This hub joins a robot's reduction gear to its arm and passes on 304 N m of torque and 2040 N m of tilt. Measured down from its face against the arm, a crossed roller bearing's inner ring (88 bore, 110.5 outside, sixteen M5 threads 9 deep on a 100 circle) begins at 10.5 mm, a grease seal for a 55 mm shaft lies at 48 to 56 mm, and the gear's cup, with a 26 mm bore and eight 9 mm holes on a 40 circle, bears at 57.2 mm. The arm has a recess 114 across and 4.5 deep, eight M8 screws on a 60 circle (first at 22.5°, the bearing's at 11.25°, the cup's at 0°) and a hole at 32.5 mm radius and 0° that slips over an 8 mm dowel, pressed 6 mm deep into the hub, and screw heads round the hub leave 123 mm free; 300 hubs are needed a year.

The seats here are concentric, so I turn the hub from C45 bar. That steel also lets the 55 mm neck be hardened and ground for the seal's lip, and a lead-in of 1 x 2.5 mm at its end spares the lip at assembly.

The gear's cup is held by friction. Eight M8 at about 22 kN each, with 0.15 of friction at 20 mm radius, hold 8 x 22 x 0.15 x 20 = 530 N m, against 304. A 26 mm pilot, 4 mm high, centres the cup.

An 88 mm spigot 14 long enters the bearing. Beside it a land of 109 mm touches the inner ring only, and outside the land the rim steps back 1 mm, clear of the fixed ring. Sixteen M5 screws go in from the arm's side, with their heads sunk 5.5 mm so that the arm closes over them. The hub's face against the arm is hollowed by 0.5 mm over the middle 46 mm, so that it bears round the M8 threads.

CAD program (build123d, mm):

```python
"""Shoulder hub, drawn upside down: its face against the arm lies at z = -81 and looks down, so depths from that face count upward."""

import math
from build123d import *

DOWN = (Align.CENTER, Align.CENTER, Align.MAX)
PITCH = {3: 0.5, 4: 0.7, 5: 0.8, 6: 1, 8: 1.25, 10: 1.5, 12: 1.75}
CLEAR = {3: 3.4, 4: 4.5, 5: 5.5, 6: 6.6, 8: 9}
LEAD_IN = 0.5  # chamfer at every seat and spigot
CASTING_FIT = 0.1
GEAR_FIT = 0.01


def around(diameter, count, start=0, centre=(0, 0)):
    """A bolt circle."""
    return [(centre[0] + diameter / 2 * math.cos(a), centre[1] + diameter / 2 * math.sin(a)) for a in (math.radians(start + 360 * k / count) for k in range(count))]


BASE_TOP = 231
INNER_Z = 243
CUP_BOTTOM = -23.8
CUP_BORE = 26
CUP_PCD = 40
CUP_SCREW = 8
NECK_D = 55
NECK_LEAD = (1, 2.5)
HUB_PILOT = 4
HUB_THREAD = 14
HUB_RECESS = 4.5
HUB_DOWEL = 8
HUB_DOWEL_IN = 6
HUB_DOWEL_AT = (32.5, 0)
HEAD_POCKET_D = 9.5
CUP_HOLES = around(CUP_PCD, 8)
BEARING_RELIEF = 1
MAIN_BORE = 88
MAIN_PROUD = 6
MAIN_INNER_HOLES = around(100, 16, 11.25)
TOP_SEAT = -64.5  # height of the base's top face, from which the bearing stands out by MAIN_PROUD toward the arm
MAIN_TOP = TOP_SEAT - MAIN_PROUD
MAIN_HUB_D, MAIN_LAND_D, MAIN_SPIGOT_L, MAIN_HEAD_ROOM = 114, 109, 14, 5.5  # the land bears on the inner ring only
MAIN_HUB_HOLES = around(60, 8, 22.5)
MAIN_HUB_THREAD = 15.5
MAIN_HUB_HOLLOW = (46, 0.5)
MAIN_HUB_FACE = BASE_TOP + TOP_SEAT - INNER_Z - HUB_RECESS


def at(points, z=0, side=1):
    """Places on a face at height z that looks up (side 1) or down (-1)."""
    return [Location((x, y, z), (0 if side > 0 else 180, 0, 0)) for x, y in points]


def bore(places, diameter, depth):
    with Locations(*places):
        Cylinder(diameter / 2, depth, align=DOWN, mode=Mode.SUBTRACT)


def drilled_for(thread, depth):
    return depth + 3 * PITCH[thread]


def tapped(places, thread, depth):
    """A blind thread and its tap drill's hole."""
    bore(places, thread, depth)
    bore(places, thread - PITCH[thread], drilled_for(thread, depth))


def turned(profile, mode=Mode.ADD):
    """Revolves (radius, height) points about z."""
    revolve(Face(Wire.make_polygon([(r, 0, z) for r, z in profile])), Axis.Z, mode=mode)


def hub_profile(bearing_seat, rim_d, shoulder, face):
    """From the flexspline's pilot down the seal's neck and the bearing's seat to the rim that enters the arm."""
    c, top, pilot, neck, rim = LEAD_IN, CUP_BOTTOM + HUB_PILOT, (CUP_BORE - GEAR_FIT) / 2, (NECK_D - GEAR_FIT) / 2, (rim_d - CASTING_FIT) / 2
    return [(pilot - c, top), (pilot, top - c), (pilot, CUP_BOTTOM), (neck - NECK_LEAD[0], CUP_BOTTOM), (neck, CUP_BOTTOM - NECK_LEAD[1]), *bearing_seat,
            (rim - c, shoulder), (rim, shoulder - c), (rim, face + c), (rim - c, face)]


MAIN_STEP = MAIN_TOP + MAIN_SPIGOT_L
MAIN_SPIGOT = (MAIN_BORE - GEAR_FIT) / 2
SHOULDER_HUB = hub_profile([((NECK_D - GEAR_FIT) / 2, MAIN_STEP), (MAIN_SPIGOT - LEAD_IN, MAIN_STEP), (MAIN_SPIGOT, MAIN_STEP - LEAD_IN), (MAIN_SPIGOT, MAIN_TOP),
                            (MAIN_LAND_D / 2, MAIN_TOP), (MAIN_LAND_D / 2 + BEARING_RELIEF, MAIN_TOP - BEARING_RELIEF)], MAIN_HUB_D, MAIN_TOP - BEARING_RELIEF, MAIN_HUB_FACE)

with BuildPart() as hub:
    turned([(0, CUP_BOTTOM + HUB_PILOT), *SHOULDER_HUB, (0, MAIN_HUB_FACE)])
    bore(at([(0, 0)], MAIN_HUB_FACE, -1), *MAIN_HUB_HOLLOW)
    tapped(at(MAIN_HUB_HOLES, MAIN_HUB_FACE, -1), 8, MAIN_HUB_THREAD)
    bore(at([HUB_DOWEL_AT], MAIN_HUB_FACE, -1), HUB_DOWEL, HUB_DOWEL_IN)
    bore(at(MAIN_INNER_HOLES, MAIN_HUB_FACE, -1), CLEAR[5], MAIN_TOP - MAIN_HUB_FACE)
    bore(at(MAIN_INNER_HOLES, MAIN_HUB_FACE, -1), HEAD_POCKET_D, MAIN_HEAD_ROOM)
    tapped(at(CUP_HOLES, CUP_BOTTOM), CUP_SCREW, HUB_THREAD)

result = hub.part
```
